The fork carries a vacuum valve's door on a 19 mm stainless shaft. Datum z = 0 is the top edge of a protective tube, 60 mm bore, that hangs from the fork on two opposed M3 screws at z = -3.5. The door's carrier needs a 120 degree vee with its apex at z = 34.5, a 24 mm round slot centred there, and four M5 screws, 17.5 mm out along the faces and 49 mm apart along the vee. The shaft's shoulder meets the fork at z = -7, with a 12 mm spigot 11 long and a 15 mm wide tongue set 0.5 mm off centre. A stainless bellows ring, 48 x 33 mm, joins at z = -7, vacuum-tight. When open, a fixed sleeve, 52.8 mm outside and 51.2 inside, rises to z = -1.5. Push 8,100 N, pull 7,430 N. 400 a year.

Vacuum and welding to stainless parts point to 316. The blank is a turned cone of 30 degrees a side, which gives the spigots and the shaft's socket in true line. Milling then cuts the vee, slot and sides.

Strength doesn't set the shape. Just above the 63.6 mm lip the 48 mm waist still has about 2,600 mm², so the push makes 3 MPa. The carrier's screws do set it: the rear lugs spread to 67 mm, and notches under the front of the vee leave 11 mm of metal there and room for the screw heads. Beside the round slot the notches leave only 1.9 mm, so the metal behind them has to hold the front screws. Each pulls with 7,430 / (4 x cos 30°) = 2,145 N, 8.5 mm in front of a section about 12 by 11 mm. That makes 75 MPa, and 316 yields at about 205.

Below, a 59.9 mm spigot takes the tube. A groove from 48 to 54 mm diameter, up to z = 0.5, lets the sleeve in with 2 mm to spare. The metal inside it matches the bellows ring's edge for the seam, and a 32.9 mm pilot centres the ring. The M3 holes run through into the groove, so no air is trapped. A 15 mm slot, 0.5 mm off centre, lets the shaft in one way only.

The model, in OpenSCAD:

```openscad
// Fork.

$fn = 192;
eps = 0.01;

LEAD_IN = 0.5;
BELLOWS_OD = 47;
BELLOWS_ID = 33;
BELLOWS_PILOT = 2;
BELLOWS_RING_D = BELLOWS_OD + 2 * LEAD_IN;
SHROUD_ID = 60;
SHROUD_SCREW_DROP = 3.5;
SHROUD_SCREW_ANGLES = [-30, 150];
LIP_D = 63.6;
LIP_T = 1.5;
CONE_Z = 2.5;
CONE_ANGLE = 30;
FORK_BLANK_D = 92;
FORK_SPIGOT_L = 7;
FORK_SOCKET_D = 12;
FORK_SOCKET_DEPTH = 15;
FORK_TAP_DEPTH = 4.5;
FORK_GROOVE_D = 54;
FORK_GROOVE_DEPTH = 7.5;
FORK_FLATS = 15;
FORK_FLATS_OFFSET = 0.5;  // off centre, so that the shaft goes in one way only
FORK_HALF_DEPTH = 32;
WAIST_HALF = 24;
CHEEK_HALF = 26.4;
SLOT_R = 12;
SLOT_Z = 34.5;
SEAT_ANGLE = 30;
EAR_OUT = 23.3;
EAR_DOWN = 11;
LUG_DOWN = 27;
NOTCH_OUT = 8.5;
NOTCH_Y = -16;
NOTCH_R = 4.5;
LUG_Y = 18;
DOOR_HOLE_D = 5.5;
DOOR_HOLE_OUT = 17.5;
DOOR_HOLE_Y = 24.5;

BELLOWS_PILOT_D = BELLOWS_ID - 0.1;
SHROUD_PILOT_D = SHROUD_ID - 0.1;

// [x, z] of a point on the fork's right side, measured along and below its seat face.
function on_seat(out, down) = [
    out * cos(SEAT_ANGLE) + down * sin(SEAT_ANGLE),
    SLOT_Z + out * sin(SEAT_ANGLE) - down * cos(SEAT_ANGLE)
];

FORK_H = on_seat(EAR_OUT, 0)[1];
FORK_FOOT_Z = -FORK_SPIGOT_L - BELLOWS_PILOT;
WAIST_OUT = (WAIST_HALF - LUG_DOWN * sin(SEAT_ANGLE)) / cos(SEAT_ANGLE);
CONE_TOP = CONE_Z + (FORK_BLANK_D - LIP_D) / 2 / tan(CONE_ANGLE);

// A round piece, from the [diameter, z] corners of its half section.
module turned(points) {
    rotate_extrude()
        polygon([for (p = points) [p[0] / 2, p[1]]]);
}

// Turned blank: spigots, lip and cone, with the shaft's socket
module blank() {
    turned([
        [0, FORK_FOOT_Z + FORK_SOCKET_DEPTH],
        [FORK_SOCKET_D, FORK_FOOT_Z + FORK_SOCKET_DEPTH],
        [FORK_SOCKET_D, FORK_FOOT_Z + LEAD_IN],
        [FORK_SOCKET_D + 2 * LEAD_IN, FORK_FOOT_Z],
        [BELLOWS_PILOT_D - 2 * LEAD_IN, FORK_FOOT_Z],
        [BELLOWS_PILOT_D, FORK_FOOT_Z + LEAD_IN],
        [BELLOWS_PILOT_D, -FORK_SPIGOT_L],
        [SHROUD_PILOT_D - 2 * LEAD_IN, -FORK_SPIGOT_L],
        [SHROUD_PILOT_D, -FORK_SPIGOT_L + LEAD_IN],
        [SHROUD_PILOT_D, 0],
        [LIP_D, 0],
        [LIP_D, CONE_Z],
        [FORK_BLANK_D, CONE_TOP],
        [FORK_BLANK_D, FORK_H + 1],
        [0, FORK_H + 1]
    ]);
}

// Groove for the sleeve's neck, and the slot that the shaft's flats lie in
module groove_and_flats() {
    turned([
        [BELLOWS_RING_D, -FORK_SPIGOT_L - eps],
        [FORK_GROOVE_D, -FORK_SPIGOT_L - eps],
        [FORK_GROOVE_D, -FORK_SPIGOT_L + FORK_GROOVE_DEPTH],
        [BELLOWS_RING_D, -FORK_SPIGOT_L + FORK_GROOVE_DEPTH]
    ]);
    translate([-BELLOWS_RING_D / 2, FORK_FLATS_OFFSET - FORK_FLATS / 2, FORK_FOOT_Z - 1])
        cube([BELLOWS_RING_D, FORK_FLATS, BELLOWS_PILOT + 1]);
}

// Outline with the door's seat and slot, between the front and rear flats
module outline() {
    right = [
        [FORK_BLANK_D, FORK_FOOT_Z - 1],
        [FORK_BLANK_D, LIP_T],
        [WAIST_HALF, LIP_T],
        on_seat(WAIST_OUT, LUG_DOWN),
        on_seat(EAR_OUT, LUG_DOWN),
        on_seat(EAR_OUT, 0)
    ];
    left = [for (i = [len(right) - 1 : -1 : 0]) [-right[i][0], right[i][1]]];

    rotate([90, 0, 0])
        linear_extrude(2 * FORK_HALF_DEPTH, center = true)
            difference() {
                polygon(concat(right, [[0, SLOT_Z]], left));
                hull()
                    for (z = [SLOT_Z, SLOT_Z + 2 * SLOT_R])
                        translate([0, z])
                            circle(SLOT_R);
            }
}

// Everything cut from the right side
module side_cuts() {
    // Cheek in front of the rear lug
    translate([CHEEK_HALF, LUG_Y - FORK_BLANK_D, LIP_T + eps])
        cube([2 * SLOT_R, FORK_BLANK_D, FORK_H]);

    // Notch for the front screw's head, and both screw holes
    translate([0, 0, SLOT_Z])
        rotate([0, -SEAT_ANGLE, 0]) {
            translate([NOTCH_OUT + SLOT_R, NOTCH_Y - SLOT_R, -EAR_DOWN - LUG_DOWN])
                linear_extrude(LUG_DOWN)
                    offset(r = NOTCH_R)
                        square(2 * (SLOT_R - NOTCH_R), center = true);
            for (y = [-DOOR_HOLE_Y, DOOR_HOLE_Y])
                translate([DOOR_HOLE_OUT, y, -LUG_DOWN - 1])
                    cylinder(d = DOOR_HOLE_D, h = LUG_DOWN + 2);
        }
}

module shroud_screw_holes() {
    for (angle = SHROUD_SCREW_ANGLES)
        rotate([0, 0, angle])
            translate([SHROUD_ID / 2 - FORK_TAP_DEPTH, 0, -SHROUD_SCREW_DROP])
                rotate([0, 90, 0])
                    cylinder(d = 3, h = FORK_TAP_DEPTH + eps);
}

difference() {
    intersection() {
        blank();
        outline();
    }
    groove_and_flats();
    side_cuts();
    mirror([1, 0, 0])
        side_cuts();
    shroud_screw_holes();
}
```
